Please design the foot of a robot arm, 2,000 a year. Heights run from the pedestal face, angles counter-clockwise from the first bolt, seen from above.

Below: four M8 bolts on a 132 mm circle, and two 8 mm pins on it at 135° and 315°. A 119.2 mm cover, 1.5 thick, closes the underside with eight M3 button screws on a 112 circle, first at 22.5°, over a 102 × 1.5 O-ring. Nothing may stand below the foot.

Above: a turning joint, 116 across. Two zero marks in its lower edge stand at 90° and 270° at mid travel, and the foot needs marks to match. Its 109.95 mm flange, 3 thick, sits at 75.5 mm and takes twelve M4 on a 102 circle, first at 5°, and a 3 mm dowel at 170°. Wires drop through the middle.

An M23 socket (M20 × 1.5, 15 long, hexagon 28 mm across its corners) faces out at 135°, 36 mm up. Its earth wire needs an M4 screw reachable from below.

Loads: 150 N m tilting, 150 N m twisting. Splashes, dust.

The foot must spread 150 N m onto four bolts and still be hollow for wires. Tilting about the foot's edge puts about 0.7 kN on the worst M8, so stiffness and room for heads decide.

I cast it in A356 in a permanent die. The outside falls from 149 mm at the foot to 115.5 at the top, and the bore from 100 to 94, so both draw straight. Four open pockets let the bolts in from above. They leave a 20 mm floor under the heads and 9 mm of wall to the bore.

The top is milled as a 110 mm pilot, 3 deep, with M4 threads 8.5 deep. Underneath, a 4 mm recess hides cover and screw heads, and the O-ring groove lies inside the screws.

The socket gets a 36 mm spot face, wide enough for a box spanner, and about 12 mm of thread. The earth boss hangs from the wall and widens upward, so the core still draws down.

The part in FreeCAD (millimetres):

```python
"""Base."""

import math
import FreeCAD as App
import Part
from FreeCAD import Vector

SHOULDER_HEIGHT = 152
LEAD_IN = 0.4
REAM_STOCK = 0.2
PITCH = {3: 0.5, 4: 0.7}
CLEARANCE = {8: 9}
MARK_WIDTH, MARK_LENGTH, MARK_DEPTH = 1.5, 2.8, 0.6  # zero marks at the seams
GROOVE = 2
OUTPUT_THREAD = 8.5
DOWEL = 3
DOWEL_LENGTH = 8
DOWEL_PROUD = 2.5
DOWEL_ANGLE = 90
HOLE_ANGLE = 15


class JointSize:
    """One size of joint. Its frame: z along the axis from the seam toward the cap, x toward the branch."""

    def __init__(self, branch_z, branch_d, cap_screw, port_d, recess, gear_d, screw, screws, output_pcd, way_angle):
        self.branch_z = branch_z
        self.branch_d = branch_d
        self.cap_screw = cap_screw
        self.port_d = port_d
        self.recess = recess
        self.gear_d = gear_d
        self.screw = screw
        self.screws = screws
        self.output_pcd = output_pcd
        self.way_angle = way_angle


LARGE = JointSize(
    branch_z=73.5, branch_d=115.5, cap_screw=3,
    port_d=94, recess=3,  # housing
    gear_d=110,  # gear
    screw=4, screws=12, output_pcd=102,
    way_angle=5)
BASE_HEIGHT = SHOULDER_HEIGHT - LARGE.branch_z
FOOT_D, FOOT_HEIGHT, CONE_TOP, CONE_BLEND, BASE_DRAFT = 149, 17, 63, 15, 0.3
FOOT_PCD, FOOT_BOLT = 132, 8
POCKET_FLOOR, POCKET_X, POCKET_R, POCKET_FLARE, POCKET_BLEND = 20, 66.7, 8.5, 38, 3
FOOT_PIN, FOOT_PIN_DEPTH, FOOT_PIN_ANGLE = 8, 10, 45
BASE_BORE, COVER_SEAL, COVER_PCD, COVER_D, COVER_RECESS, COVER_SCREWS, COVER_ANGLE = 100, 102, 112, 120, 4, 8, 22.5
COVER_THREAD = 5.5
GLAND = 1.2
BASE_SEAT_ANGLE = 90 + LARGE.way_angle - HOLE_ANGLE
INLET_ANGLE = 135
INLET_Z = 36
INLET_SEAT = 61
INLET_SPOT = 36
INLET_THREAD = (20, 1.5)
INLET_TAIL = 15
EARTH_AT = (0, -41)
EARTH_Z = 26
EARTH_BOSS = 12
EARTH_SPOT = 14

ORIGIN = Vector(0, 0, 0)
UP = Vector(0, 0, 1)
DOWN = Vector(0, 0, -1)


def polar(r, angle, z=0):
    return Vector(r * math.cos(math.radians(angle)), r * math.sin(math.radians(angle)), z)


def ring(r, count, start, z):
    """Evenly spaced places on a circle about z."""
    return [polar(r, start + i * 360 / count, z) for i in range(count)]


def half_section(outside, inside=(), rounds=()):
    """The face between two runs of (diameter, z) corners, to revolve about z. rounds: (corner, radius)."""
    corners = [*outside, *reversed(inside)]
    points = [Vector(d / 2, 0, z) for d, z in corners]
    radii = dict(rounds)
    starts, ends, arcs = [], [], []
    for i, (corner, p) in enumerate(zip(corners, points)):
        start = end = p
        arc = None
        if corner in radii:
            radius = radii[corner]
            back = (points[i - 1] - p).normalize()
            ahead = (points[(i + 1) % len(points)] - p).normalize()
            half = back.getAngle(ahead) / 2
            start = p + back * (radius / math.tan(half))
            end = p + ahead * (radius / math.tan(half))
            middle = p + (back + ahead).normalize() * (radius / math.sin(half) - radius)
            arc = Part.Arc(start, middle, end).toShape()
        starts.append(start)
        ends.append(end)
        arcs.append(arc)
    edges = []
    for i, arc in enumerate(arcs):
        if arc:
            edges.append(arc)
        edges.append(Part.LineSegment(ends[i], starts[(i + 1) % len(starts)]).toShape())
    return Part.Face(Part.Wire(edges))


def band(bore, d, low, high):
    """Half section of a plain ring."""
    return half_section([(d, low), (d, high)], [(bore, low), (bore, high)])


def sink(d, depth, at, into=DOWN):
    """A flat-bottomed hole."""
    return Part.makeCylinder(d / 2, depth, at, into)


def tap(m, depth, at, into=DOWN):
    """A thread, and its tap drill two pitches deeper."""
    return [sink(m, depth, at, into), sink(m - PITCH[m], depth + 2 * PITCH[m], at, into)]


def ream(d, depth, at, into=DOWN):
    """A blind reamed hole, and its drill a little deeper."""
    return [sink(d, depth, at, into), sink(round(d, 1) - REAM_STOCK, depth + 1, at, into)]


def zero_marks(d, angle, z):
    """Two short notches in the edge of a seam's face."""
    return [sink(MARK_WIDTH, MARK_LENGTH, at) for at in ring(d / 2 - MARK_DEPTH + MARK_WIDTH / 2, 2, angle, z)]


def gear_seat(j, z, angle, depth):
    """The pilot bore, dowel hole and ring of threads that take a joint's output or a tube's flange."""
    floor = z - j.recess
    seat = [(0, floor), (j.gear_d, floor), (j.gear_d, z - LEAD_IN), (j.gear_d + 2 * LEAD_IN, z), (0, z)]
    pilot = half_section(seat).revolve(ORIGIN, UP, 360)
    holes = []
    for at in ring(j.output_pcd / 2, j.screws, angle + HOLE_ANGLE, floor):
        holes += tap(j.screw, depth, at)
    holes += ream(DOWEL, DOWEL_LENGTH - DOWEL_PROUD, polar(j.output_pcd / 2, angle + DOWEL_ANGLE, floor))
    return pilot, holes


def earth_outline(z, grow):
    """Outline of the earth boss, round toward the axis."""
    x, y = EARTH_AT
    r = EARTH_BOSS / 2 + grow
    foot = y - (EARTH_BOSS - 2) - grow
    right, left = Vector(x + r, y, z), Vector(x - r, y, z)
    nose = Part.Arc(right, Vector(x, y + r, z), left).toShape()
    sides = Part.makePolygon([left, Vector(x - r, foot, z), Vector(x + r, foot, z), right])
    return Part.Wire([nose, *sides.Edges])


def base_casting():
    """The flared foot."""
    d = LARGE.branch_d
    outside = [(FOOT_D, 0), (FOOT_D - 2 * BASE_DRAFT, FOOT_HEIGHT), (d + 2 * BASE_DRAFT, CONE_TOP), (d, BASE_HEIGHT)]
    inside = [(BASE_BORE, 0), (LARGE.port_d, BASE_HEIGHT)]
    section = half_section(outside, inside, [(p, CONE_BLEND) for p in outside[1:3]])
    base = section.revolve(ORIGIN, UP, 360).rotated(ORIGIN, UP, 225)

    # earth boss
    low = EARTH_Z - 1
    grow = (BASE_HEIGHT - low) * math.tan(math.radians(2))
    boss = Part.makeLoft([earth_outline(low, 0), earth_outline(BASE_HEIGHT, grow)], True, True)
    base = base.fuse(boss).removeSplitter()

    # the two long corners between the boss and the bore
    corners = [e for e in base.Edges
               if e.BoundBox.ZLength > BASE_HEIGHT / 2
               and abs(e.CenterOfMass.x) < EARTH_BOSS
               and e.CenterOfMass.y < EARTH_AT[1] - 3]
    return base.makeFillet(2, corners)


def bolt_pocket():
    centre = Vector(POCKET_X, 0, POCKET_FLOOR)
    first = centre + polar(POCKET_R, 90 + POCKET_FLARE)
    last = centre + polar(POCKET_R, 270 - POCKET_FLARE)
    back = Part.Arc(first, centre + polar(POCKET_R, 180), last).toShape()
    flare = Part.makePolygon([last, last + polar(3 * POCKET_R, -POCKET_FLARE), first + polar(3 * POCKET_R, POCKET_FLARE), first])
    return Part.Face(Part.Wire([back, *flare.Edges])).extrude(Vector(0, 0, BASE_HEIGHT))


def pocketed_base():
    pocket = bolt_pocket()
    base = base_casting().cut([pocket.rotated(ORIGIN, UP, angle) for angle in (0, 90, 180, 270)]).removeSplitter()

    # the rims of the pockets on the outside of the foot
    rims = [e for e in base.Edges
            if e.CenterOfMass.z > POCKET_FLOOR + 1
            and e.BoundBox.ZLength > 1
            and math.hypot(e.CenterOfMass.x, e.CenterOfMass.y) > BASE_BORE / 2 + 2
            and type(e.Curve) != Part.Line]
    return base.makeFillet(POCKET_BLEND, rims)


base = pocketed_base()

pilot, holes = gear_seat(LARGE, BASE_HEIGHT, BASE_SEAT_ANGLE, OUTPUT_THREAD)
base = base.cut(pilot).cut(holes)

base = base.cut([sink(CLEARANCE[FOOT_BOLT], POCKET_FLOOR, at) for at in ring(FOOT_PCD / 2, 4, 0, POCKET_FLOOR)])

base = base.cut(sink(COVER_D, COVER_RECESS, ORIGIN, UP))
holes = []
for at in ring(FOOT_PCD / 2, 2, -FOOT_PIN_ANGLE, 0):
    holes += ream(FOOT_PIN, FOOT_PIN_DEPTH, at, UP)
base = base.cut(holes)

base = base.cut(band(COVER_SEAL, COVER_SEAL + 2 * GROOVE, 0, COVER_RECESS + GLAND).revolve(ORIGIN, UP, 360))

holes = []
for at in ring(COVER_PCD / 2, COVER_SCREWS, COVER_ANGLE, COVER_RECESS):
    holes += tap(LARGE.cap_screw, COVER_THREAD, at, UP)
base = base.cut(holes)

earth = Vector(*EARTH_AT, EARTH_Z - 1)
base = base.cut(sink(EARTH_SPOT, 1, earth, UP))
base = base.cut(tap(4, OUTPUT_THREAD + 1, earth, UP))

inlet = polar(INLET_SEAT + INLET_TAIL, INLET_ANGLE, INLET_Z)
inward = polar(-1, INLET_ANGLE)
base = base.cut(sink(INLET_SPOT, INLET_TAIL, inlet, inward))
base = base.cut(sink(INLET_THREAD[0], 2 * INLET_TAIL + 5, inlet, inward))

base = base.cut(zero_marks(LARGE.branch_d, 90, BASE_HEIGHT))

result = base.removeSplitter()
Part.show(result)
```
